In a model glider, two steel wires run from servos under the wing to the tail, each inside a carbon tube 3 mm in diameter. This part holds the tubes' front ends.

- It stands upright on a flat tray 3 mm thick, in a slot 10.1 × 3.1 mm on the centre line, and is glued there.
- Tube centres, from the centre line and the tray's top: 3.8 mm right and 18.5 mm up; 3.9 mm left and 17.3 mm up.
- The tubes run aft at about 2° to the centre line, and are glued in after the part is in place.
- The servo arms ahead swing the wires outward from these centres as they turn.
- Side loads are small; the wires push and pull with up to 16 N along the tubes.
- 10,000 needed a year.

Only the two tube positions matter, so this is a small flat plate: 3 mm plywood, cut by laser like the tray it is glued into. A tab 10 mm wide and 3 mm deep fills the tray's slot and ends flush below.

The plate is 26 mm wide and 26 mm high. That leaves 5.5 to 6 mm of wood above the higher tube and beside each opening, and 4.5 mm between the two, enough for a plate that only steadies the tubes. The upper corners are rounded at 6 mm.

I cut slots where round holes might be expected. Each is 3.14 mm high and runs 2 mm outward from the tube's nominal centre. The arms swing the wires that way, so the tube can be set towards the wire's real path before the glue goes on. The small play in height also lets the tubes pass at their slight angle.

The part in build123d (millimetres):

```python
"""Former. Stands in the servo tray and holds the guide tubes' front ends.

It is drawn lying flat: x runs right from the centre line, y up from the tray's top, and z aft.
The constants and the wires' lines are in the aircraft's own axes: x aft from the nose, y right, z up from the belly.
"""

import math
from build123d import *

TAIL_SEAT = 98
TRAY_SCREWS = [(56, 34, 36), (305, 41, 57), (380, 34, 62), (455, 26, 62)]  # x, half width over the screws' seats in the fuselage's sides, z
TAILPLANE = [(0, 853, 1002, 7.5), (190, 890, 996, 6)]
ELEVATOR_X = 966
RUDDER_RAKE = 11.5
HORN_GRIP = 6
HORN_AFT = 9
HORN_REACH = 11.5
ARM_SHORT = 9.5
TAIL_SERVO = (385, 15.5)  # x and distance from the middle
ELEVATOR_HORN_Y, RUDDER_HORN_Z = -16, 76
CONNECTOR = (5, 7.5, 2.6)  # barrel diameter, height, and height of the wire
GUIDE_D = 3
GUIDE_SLOT = 2
PLY = 3
LUG_SHOULDER = 4
FORMER = (444, 26, 26, 10)  # x, width, height, tab
ARM_TOP = 15
TAIL_MID = TAIL_SEAT + TAILPLANE[0][3] / 2


def tan(degrees):
    return math.tan(math.radians(degrees))


def elevator_horn_place():
    return Location((ELEVATOR_X + HORN_AFT, ELEVATOR_HORN_Y, TAIL_MID - HORN_GRIP / 2), (180, 0, 0))


def rudder_horn_place():
    x = ELEVATOR_X + (RUDDER_HORN_Z - TAIL_MID) * tan(RUDDER_RAKE)
    return Location((x + HORN_AFT + 1, HORN_GRIP / 2, RUDDER_HORN_Z), (-90, 0, 0))


def horn_eye(place):
    return (place * Pos(-HORN_AFT, 0, HORN_REACH)).position


def tail_line(name):
    """The line of a tail pushrod, from the connector on its servo's arm to its horn. The two cross in the boom."""
    side, place = (1, elevator_horn_place()) if name == "elevator" else (-1, rudder_horn_place())
    start = Vector(TAIL_SERVO[0], side * (TAIL_SERVO[1] - ARM_SHORT), servo_tray_top() + ARM_TOP + CONNECTOR[2])
    return Axis(start, horn_eye(place) - start)


def on_line(line, x):
    return line.position + line.direction * ((x - line.position.X) / line.direction.X)


def servo_tray_top():
    return TRAY_SCREWS[2][2] - LUG_SHOULDER + PLY


def former_holes():
    return [(p.Y, p.Z - servo_tray_top()) for p in (on_line(tail_line(name), FORMER[0]) for name in ("elevator", "rudder"))]


_, width, height, tab = FORMER
with BuildPart() as former:
    with BuildSketch() as outline:
        Polygon((-tab / 2, -PLY), (tab / 2, -PLY), (tab / 2, 0), (width / 2, 0), (width / 2, height), (-width / 2, height), (-width / 2, 0), (-tab / 2, 0), align=None)
        fillet(outline.vertices().group_by(Axis.Y)[-1], 6)
        with Locations(*[(y + math.copysign(GUIDE_SLOT / 2, y), z) for y, z in former_holes()]):  # slotted towards the servos, whose arms swing the wires that way
            SlotCenterToCenter(GUIDE_SLOT, GUIDE_D + 0.14, mode=Mode.SUBTRACT)
    extrude(amount=PLY)

result = former.part
```
